- Spacer in the upper arm of a small robot. Two of them, stacked, fill a 4 mm gap between a holder and the elbow bracket.
- Datum: the arm's centre line; x sideways, y fore and aft, in mm.
- Both neighbours have 2.3 holes at (±9, ±10) for M2 screws, which clamp the whole stack. The holder has an 8 hole in the middle.
- Room: the arm's covers and a lead leave x ±16 and y ±14.
- Load: the elbow servo can stall at 1.2 N m about the fore-and-aft axis. The stack must not give under the clamped screws.
- 8,000 a year, two for each arm.

A stalled elbow pulls on the two screws at one side with 1.2 / 0.018 = 67 N and presses the other side of the stack together. The plate mostly carries compression, and glass-filled nylon holds the clamping without much creep.

It is 24 x 26 mm with 1.5 mm corner radii. That leaves 1.85 mm of plastic outside each corner hole and stays clear of covers and lead. At 2 mm thick it moulds without the sink marks of a solid 4 mm block.

The four clamp holes belong to a three-by-three grid at 9 and 10 mm pitch. An 8 mm hole, matching the holder's, takes the grid's middle place. Two wire grooves, 1.4 mm wide and 0.8 mm deep, cross one face at y = ±6. They stay empty in this arm: its lead is 1.2 mm thick, would be pinched in them, and runs outside the stack. Holes and grooves all lie along the opening direction, so the mould is a plain two-part tool without slides.

The part in build123d (millimetres):

```python
"""Universal plate."""

from build123d import *

SERVO_SIDE = 12
LUG_IN = 3
LUG_Y = SERVO_SIDE - LUG_IN
CLEAR = 2.3
WIRE_HOLE = 8
JOINER_Z = 10
SPACER = 2

with BuildPart() as plate:
    with BuildSketch():
        RectangleRounded(24, 26, 1.5)
        Circle(WIRE_HOLE / 2, mode=Mode.SUBTRACT)
        with GridLocations(LUG_Y, JOINER_Z, 3, 3):
            Circle(CLEAR / 2, mode=Mode.SUBTRACT)
    extrude(amount=SPACER)
    with BuildSketch(Plane.XY.offset(SPACER - 0.8)), GridLocations(0, 12, 1, 2):  # wire grooves
        Rectangle(26, 1.4)
    extrude(amount=1, mode=Mode.SUBTRACT)

result = plate.part
```
